Needed: 30,000 a year of the grille that covers the left water outlet of a pool robot. It must pass the steering jet, stop a 12 mm test finger and go in from outside by hand.

Datum: the window's centre on the shell's outer face, in the plane of the wall; forward and up are positive, in mm. The shell has a rebate 0.8 deep round the window. Its floor reaches 0.25 outside a five-sided line with corners at (39, 19), (0, 27.5), (−44, 29), (−49, −7) and (33, −35), rounded 9, the second one nearly flat. The window itself starts 1.6 inside that line at the rebate's floor, and narrows inward at 17° on every side: the wall's lean of 15° and 2° of draft. The shell's inner face is 2.5 deep along the top edge behind the second corner and 2.0 deep along the bottom edge. A duct about 85 × 59 inside meets the wall from behind.

If the grille clogs, 8 kPa pushes it outward. Sun, chlorine.

A blocked grille sees about 4,000 mm² × 0.008 MPa = 32 N outward, so it has to lock behind the wall. Two catches do this, one on the top edge and one on the bottom. Each is a thin spring bridging two ribs, with a barb 5 mm wide that reaches 0.8 mm behind the shell. The middle of the load lies about 11 mm ahead of the line between the catches, so the rim's rear edge presses back on its ledge with about 10 N. The catches hold 32 + 10 = 42 N together, about 24 N of it on the lower one, whose barb bears 24 / 4 = 6 MPa.

It is moulded in ASA, for the sun. The rim is 1.6 mm thick: half sits in the rebate and half stands proud with a sloped edge.

From the rim a funnel leads 8 mm in to a honeycomb 2 mm thick. The cells are 13.3 mm apart with 2 mm webs, which leaves 11.3 mm across the flats, less than the test finger. Fragments of cells at the edge are left closed where they would be tiny. A gap between each spring and the rim leaves the spring free to flex.

CAD program (FreeCAD, mm):

```python
"""Left grille. Its x points to the rear, against the brief's forward; y points up the wall and z outward."""

import math
import FreeCAD as App
import Part
from FreeCAD import Vector

DRAFT = 0.6
CELL = 13.3
CELL_WEB = 2
SIDE_OUTLET = [(39, 19, 9), (0, 27.5, 120), (-44, 29, 9), (-49, -7, 9), (33, -35, 9)]
SIDE_CELLS = [(30, 12, 5), (0, 17, 60), (-19, 18, 5), (-20, -10, 5), (25, -24, 5)]
OUTLET_TILT = 15
OUTLET_DEPTH = 8
OUTLET_LEDGE = 1.6


def polar(r, degrees, about=(0, 0)):
    return about[0] + r * math.cos(math.radians(degrees)), about[1] + r * math.sin(math.radians(degrees))


def lean(height, draft=DRAFT):
    return abs(height) * math.tan(math.radians(draft))


def strokes(points, z=0):
    """The lines (two points) and arcs (three) round corners (x, y), or (x, y, radius) where they are rounded."""
    at, corners, out = [Vector(p[0], p[1], z) for p in points], [], []
    for k, p in enumerate(points):
        a, b = (at[k - 1] - at[k]).normalize(), (at[(k + 1) % len(at)] - at[k]).normalize()
        if len(p) > 2 and p[2] > 0:
            half = a.getAngle(b) / 2
            reach = p[2] / math.tan(half)
            corners.append((at[k] + a * reach, at[k] + (a + b).normalize() * (p[2] / math.sin(half) - p[2]), at[k] + b * reach))
        else:
            corners.append((at[k],))
    for corner, after in zip(corners, corners[1:] + corners[:1]):
        if len(corner) > 1:
            out.append(corner)
        if (corner[-1] - after[0]).Length > 1e-6:
            out.append((corner[-1], after[0]))
    return out


def edge(stroke):
    curve = Part.LineSegment(*stroke) if len(stroke) == 2 else Part.Arc(*stroke)
    return curve.toShape()


def outline(points, z=0):
    return Part.Wire([edge(s) for s in strokes(points, z)])


def ruled(lower, upper):
    """A solid between two outlines, given as strokes, with flat and conical sides wherever they can be."""
    faces = [Part.Face(Part.Wire([edge(s) for s in level])) for level in (lower, upper)]
    for a, b in zip(lower, upper):
        e, f = edge(a), edge(b)
        if len(a) == 2 and (a[1] - a[0]).normalize().cross((b[1] - b[0]).normalize()).Length < 1e-8:
            faces.append(Part.Face(Part.makePolygon([a[0], a[1], b[1], b[0], a[0]])))
        elif len(a) == 3 and math.hypot(f.Curve.Center.x - e.Curve.Center.x, f.Curve.Center.y - e.Curve.Center.y) < 1e-6:
            way = (a[1] - a[0]).cross(a[2] - a[1]).normalize()
            side = Part.LineSegment(a[0], b[0]).toShape()
            faces.append(side.revolve(e.Curve.Center, way, math.degrees(e.Length / e.Curve.Radius)))
        else:
            faces.append(Part.makeRuledSurface(e, f))
    shell = Part.Shell(faces)
    shell.sewShape()
    return Part.Solid(shell)


def inset(points, by):
    """The same corners, moved inward."""
    hand = math.copysign(1, sum(a[0] * b[1] - a[1] * b[0] for a, b in zip(points, points[1:] + points[:1])))
    out = []
    for a, p, b in zip(points[-1:] + points[:-1], points, points[1:] + points[:1]):
        u = Vector(p[0] - a[0], p[1] - a[1], 0).normalize()
        v = Vector(b[0] - p[0], b[1] - p[1], 0).normalize()
        way = (u + v) * (hand * by / (1 + u.dot(v)))
        radius = [max(p[2] - by * math.copysign(1, hand * u.cross(v).z), 0.2)] if len(p) > 2 and p[2] else []
        out.append((p[0] - way.y, p[1] + way.x, *radius))
    return out


def mirrored(half):
    return [*half, *((-p[0], *p[1:]) for p in half[::-1] if p[0])]


def Pad(points, z0, z1, draft=DRAFT):
    """An outline extruded from z0 to z1, leaning in by the draft on its way."""
    top = inset(points, lean(z1 - z0, draft))
    return ruled(strokes(points, z0), strokes(top, z1))


def honeycomb(columns, rows):
    across = CELL * math.sqrt(3) / 2
    places = [(c * across, (r + c % 2 / 2) * CELL) for c in range(-columns, columns + 1) for r in range(-rows - 1, rows + 1)]
    corner = (CELL - CELL_WEB) / math.sqrt(3)
    return [Part.Face(outline([polar(corner, 60 * k, at) for k in range(6)])) for at in places]


def pierced(window, columns, rows):
    """The honeycomb's cells as far as they lie in a window, without the smallest."""
    cells = [cell.common(window) for cell in honeycomb(columns, rows)]
    return [f for cell in cells for f in cell.Faces if f.Area > 12]


SNAP_TABS = [(1, 2, 2.5), (3, 4, 2)]  # the edges of the side outlet that carry a catch, and how deep the shell's inside lies there
SNAP_SLOT = mirrored([(11.6, -1.3), (12.4, 0.5)])  # frees a catch's spring from the flange


def outlet_tabs():
    """Where the shoulder of each catch of a side grille lies, with y pointing out of the window."""
    places = []
    for i, j, depth in SNAP_TABS:
        window = inset(SIDE_OUTLET, OUTLET_LEDGE + lean(depth - 0.8, OUTLET_TILT + 2) + 0.15)
        a, b = (Vector(window[k][0], window[k][1], -depth - 0.25) for k in (i, j))
        turn = App.Rotation(Vector(0, 0, 1), math.degrees(math.atan2(a.y - b.y, a.x - b.x)))
        places.append(App.Placement((a + b) * 0.5, turn))
    return places


def outlet_catch():
    """A spring that bridges two ribs, with a barb in its middle that reaches 0.8 behind the shell's wall."""
    catch = Pad(mirrored([(14.4, 0), (12.6, -4), (11.2, -4), (12.5, -1.1)]), 2.2, -4)
    catch = catch.cut(Pad(SNAP_SLOT, 0, 3, 0))
    profile = [(-0.5, 0), (0.95, 0), (0.95, -0.5), (-0.5, -3.8), (-0.5, 0)]
    barb = Part.Face(Part.makePolygon([Vector(-2.5, y, z) for y, z in profile])).extrude(Vector(5, 0, 0))
    return catch.fuse(barb).removeSplitter()


def funnel(back, z0, z1):
    return ruled(strokes(inset(SIDE_OUTLET, 4.2 + back), z0), strokes(inset(SIDE_CELLS, back - 2), z1))


def make_right_grille():  # the twin of the left one
    grille = Pad(SIDE_OUTLET, -0.8, 0.8, 20)
    grille = grille.fuse(funnel(0.6, -0.8, -OUTLET_DEPTH - 2))
    grille = grille.cut(funnel(2, 0.8, -OUTLET_DEPTH))
    window = Part.Face(outline(inset(SIDE_CELLS, 0.3))).translated(Vector(-8, 0, 0))
    for cell in pierced(window, 3, 2):
        grille = grille.cut(cell.translated(Vector(8, 0, -OUTLET_DEPTH - 3)).extrude(Vector(0, 0, 3.1)))
    catch = outlet_catch()
    for place in outlet_tabs():
        grille = grille.fuse(catch.transformed(place.toMatrix()))
    return grille.removeSplitter()


result = make_right_grille().mirror(Vector(0, 0, 0), Vector(1, 0, 0))
Part.show(result)
```
